- Wipes a 20 mm profile rail at the end of a guide block moving at up to 3 m/s through dust and coolant, at up to 80 °C.
- Datum: the end cap's outer face, centreline, underside.
- Rail: top at z 12.9, sides at y ±10 down to z 8.1, waist at y ±7 from z 6.6 to 2.6, then a 45 degree flare; four ball grooves of radius 2.04, centred at y ±10.03, z 6.57 and 12.63.
- Carrier: a steel plate 1.5 thick against the cap, 1.6 clear of the rail, reaching y ±20.6 and z 0.8 to 23.7.
- Screw heads, 4.5 wide, bear on the plate at y ±19, z 9.6; an 8.5 wide plug head at z 19.4.
- The cap is about 43 x 24.6. Bottom seals end at its face, within y ±16.
- Drag: 2 N at most. The block must slide onto a rail's end without folding the lip.
- Yearly number: 200,000.

Low drag and full contact round the rail call for a thin, flexible lip. NBR suits the oil and is moulded onto the plate, 3 mm thick over all and 42.8 x 24.5 mm.

The lip follows the whole rail section, grooves included. It leans outward, to push dirt away, and overlaps the rail by 0.25 mm. A groove beside it, reaching 1.4 mm from the rail, gives it room to bend. At an estimated 0.08 N/mm over some 50 mm of contour and friction 0.3, it drags about 1.2 N; corners add to that, so it is to be tested. At the outer face the opening widens to 0.3 mm clearance, a lead-in for the rail's end.

A floor 0.8 mm high closes the room behind the lip at the bottom. Recesses 5 mm wide let the screw heads reach steel, and an 11 mm notch frees the plug.

CAD program (CadQuery, mm):

```python
"""End seal."""

from math import cos, radians, sin
import cadquery as cq

RAIL_W, RAIL_H, RAIL_WAIST = 20, 17.5, 14
RAIL_FOOT = -4.6
RAIL_TOP = RAIL_FOOT + RAIL_H
WAIST_Z = 2.6  # below this the waist flares to the foot at 45 degrees
HEAD_RISE = 1.5  # of the underside of the rail's head, from waist to flank
RAIL_GAP = 0.3  # to body, caps and retainers
BALL_D = 4  # for preload the balls are graded a few microns over this
RACE_R = 0.51 * BALL_D
CONTACT = 45  # degrees, face to face
ROW_Y, MID_Z, ROW_DZ = RAIL_W / 2, 9.6, 3
CIRCUITS = [(side, level) for side in (1, -1) for level in (1, -1)]
BODY_H = 25.4
REBATE_W = 32
SCREW_D = 2.5
HEAD_D = 4.5
SCREW_CLEAR = 2.7
SEAL_SCREW_Y = 19
SEAL_SCREWS = [(side * SEAL_SCREW_Y, MID_Z) for side in (1, -1)]
CAP_R = 1
PORT_Z = BODY_H - 6
HEAD_ROOM = 5
SEAL_T, SEAL_W, SEAL_H = 3, 42.8, 24.5
NOTCH_W, NOTCH_Z, NOTCH_R = 11, 14.8, 4.5
LIP_HEEL, LIP_EDGE, LIP_LEAD, LIP_ROOT = (0, 1.2), (2.5, -0.25), (SEAL_T, 0.3), (1.8, 1.1)
LIP_GROOVE, LIP_FLOOR = 1.4, 0.8
PLATE_T, PLATE_RIM, PLATE_R, PLATE_HOLE = 1.5, 0.8, 0.8, 6.2
PLATE_GAP = 1.6  # to the rail


def groove_centres(outward, more=0):
    """Centres of the arcs that the balls touch at the contact angle: +1 the rail's, -1 the body's."""
    shift = outward * (RACE_R - BALL_D / 2) + more
    dy, dz = shift * cos(radians(CONTACT)), shift * sin(radians(CONTACT))
    return [(side * (ROW_Y + dy), MID_Z + level * (ROW_DZ + dz)) for side, level in CIRCUITS]


def rail_section(gap):
    """The section of rail 20, grown by a gap. Beyond the running gap its grooves move out and keep their radius."""
    flank, waist, row, close = RAIL_W / 2, RAIL_WAIST / 2, MID_Z - ROW_DZ, min(gap, RAIL_GAP)
    half = [(flank, RAIL_FOOT), (flank, WAIST_Z - flank + waist), (waist, WAIST_Z),
            (waist, row), (flank, row + HEAD_RISE), (flank, RAIL_TOP)]
    corners = half + [(-y, z) for y, z in reversed(half)]
    outline = cq.Wire.makePolygon([cq.Vector(y, z) for y, z in corners], close=True)
    if gap:
        outline = outline.offset2D(gap, "intersection")[0]
    return (
        cq.Sketch()
        .face(outline)
        .push(groove_centres(1, gap - close))
        .circle(RACE_R - close, mode="s")
        .reset()
        .clean()
    )


def plate_outline():
    """Corners (y, z, radius): round the rail, and into the slots of the screws."""
    inner, side, top, slot = RAIL_W / 2 + PLATE_GAP, SEAL_W / 2 - PLATE_RIM, SEAL_H - PLATE_RIM, SCREW_CLEAR / 2
    half = [(inner, RAIL_TOP + PLATE_GAP, PLATE_R), (inner, PLATE_RIM, PLATE_R), (side, PLATE_RIM, PLATE_R),
            (side, MID_Z - slot, PLATE_R), (SEAL_SCREW_Y - slot, MID_Z - slot, SCREW_D / 2),
            (SEAL_SCREW_Y - slot, MID_Z + slot, SCREW_D / 2), (side, MID_Z + slot, PLATE_R), (side, top, PLATE_R)]
    return half + [(-y, z, r) for y, z, r in reversed(half)]


def make_seal_plate():
    corners = plate_outline()
    outline = cq.Sketch().face(cq.Wire.makePolygon([cq.Vector(y, z) for y, z, _ in corners], close=True))
    for y, z, r in corners:
        outline = outline.reset().vertices(cq.selectors.NearestToPointSelector((y, z, 0))).fillet(r)
    outline = outline.reset().push([(0, PORT_Z)]).circle(PLATE_HOLE / 2, mode="s").reset()
    return cq.Workplane("YZ").placeSketch(outline).extrude(PLATE_T)


def round_rail(*corners):
    """The room round the rail that tapers from one (x, gap) to the next."""
    sections = [rail_section(gap).moved(cq.Location(cq.Vector(0, 0, x))) for x, gap in corners]
    return cq.Workplane("YZ").placeSketch(*sections).loft(ruled=True)


opening, lip = round_rail(LIP_HEEL, LIP_EDGE, LIP_LEAD), round_rail(LIP_ROOT, LIP_LEAD)
groove = cq.Workplane("YZ", origin=(LIP_ROOT[0], 0, 0)).placeSketch(rail_section(LIP_GROOVE)).extrude(SEAL_T)
rail = cq.Workplane("YZ").placeSketch(rail_section(0)).extrude(SEAL_T)
plate = make_seal_plate()

notch = (
    cq.Workplane("YZ")
    .center(0, NOTCH_Z + SEAL_H / 2)
    .rect(NOTCH_W, SEAL_H)
    .extrude(SEAL_T)
    .edges("|X")
    .fillet(NOTCH_R)
)
seal = (
    cq.Workplane("YZ")
    .center(0, SEAL_H / 2)
    .rect(SEAL_W, SEAL_H)
    .extrude(SEAL_T)
    .edges("|X")
    .fillet(CAP_R)
    .cut(notch)
)

# Lip
below = cq.Workplane("XY", origin=(0, 0, -SEAL_H / 2)).box(4 * SEAL_T, 2 * SEAL_W, SEAL_H)
seal = seal.cut(groove).union(lip).cut(opening).cut(below)

# A thin floor closes the room behind the lip, up to the bottom seals
floor = (
    cq.Workplane("YZ")
    .center(0, LIP_FLOOR / 2)
    .rect(REBATE_W, LIP_FLOOR)
    .extrude((LIP_ROOT[0] + SEAL_T) / 2)
    .cut(rail)
)
seal = seal.union(floor)

# Recesses in which the screws bear on the plate
recesses = (
    cq.Workplane("YZ", origin=(PLATE_T, 0, 0))
    .pushPoints([(side * SEAL_W / 2, MID_Z) for side in (1, -1)])
    .slot2D(SEAL_W - 2 * SEAL_SCREW_Y + HEAD_ROOM, HEAD_ROOM)
    .extrude(SEAL_T)
)
windows = (
    cq.Workplane("YZ")
    .pushPoints(SEAL_SCREWS)
    .rect(SEAL_W - 2 * (PLATE_RIM + SEAL_SCREW_Y), HEAD_D)
    .extrude(PLATE_T)
)
seal = seal.cut(recesses).cut(windows).cut(plate)

result = seal
```
